On the crank shaft of an exercise cycle, a belt pulley's hub and a ball bearing must keep their distance. Measured from the shaft's middle, the hub ends at 20 mm and the bearing begins at 33 mm. The shaft is 20 mm in diameter there, and the bearing's inner ring is 27 mm across; its outer ring stands still.

The piece turns with the shaft at up to 55 rpm and passes on only the sideways push of a leg, about 200 N. The shaft assembly needs a few tenths of end play, so that the widths of its parts never load the balls. It sits dry inside a housing, and 150 a year are needed.

A plain turned ring does this. The gap is 33 - 20 = 13 mm, and I make the ring 12.6 mm long. The missing 0.4 mm is the end play, so tolerances on hub, shaft and housings can't squeeze the bearings.

Outside it is 26 mm, just under the inner ring's 27, so it bears on that ring and can't rub the standing one. The bore is 20.2 mm, which slides over the shaft without a press.

The ring's face has about 190 mm² inside its chamfer, so 200 N is only about 1 MPa. Mild steel S235 is plenty, zinc plated against rust. Small 0.3 mm chamfers on the outer edges keep burrs off the bearing's face.

CAD program (FreeCAD, mm):

```python
"""Leg spacer. z = 0 is its end at the pulley's hub, 20 mm from the shaft's middle; z points to the bearing."""

import FreeCAD as App
import Part
from FreeCAD import Vector

BEARINGS = {"6004": (20, 42, 12, 27)}  # bore, outside, width, inner ring
SPACER_PLAY = 0.2
LEG = dict(bearing="6004", seat=33, wheel=(-20, 20), shoulder=26)
AXLE_FLOAT = 0.4
sizes = LEG

length = sizes["seat"] - sizes["wheel"][1] - AXLE_FLOAT
body = Part.makeCylinder(sizes["shoulder"] / 2, length)
body = body.makeChamfer(0.3, [e for e in body.Edges if isinstance(e.Curve, Part.Circle)])
bore = Part.makeCylinder((BEARINGS[sizes["bearing"]][0] + SPACER_PLAY) / 2, length + 2, Vector(0, 0, -1))

result = body.cut(bore)
Part.show(result)
```
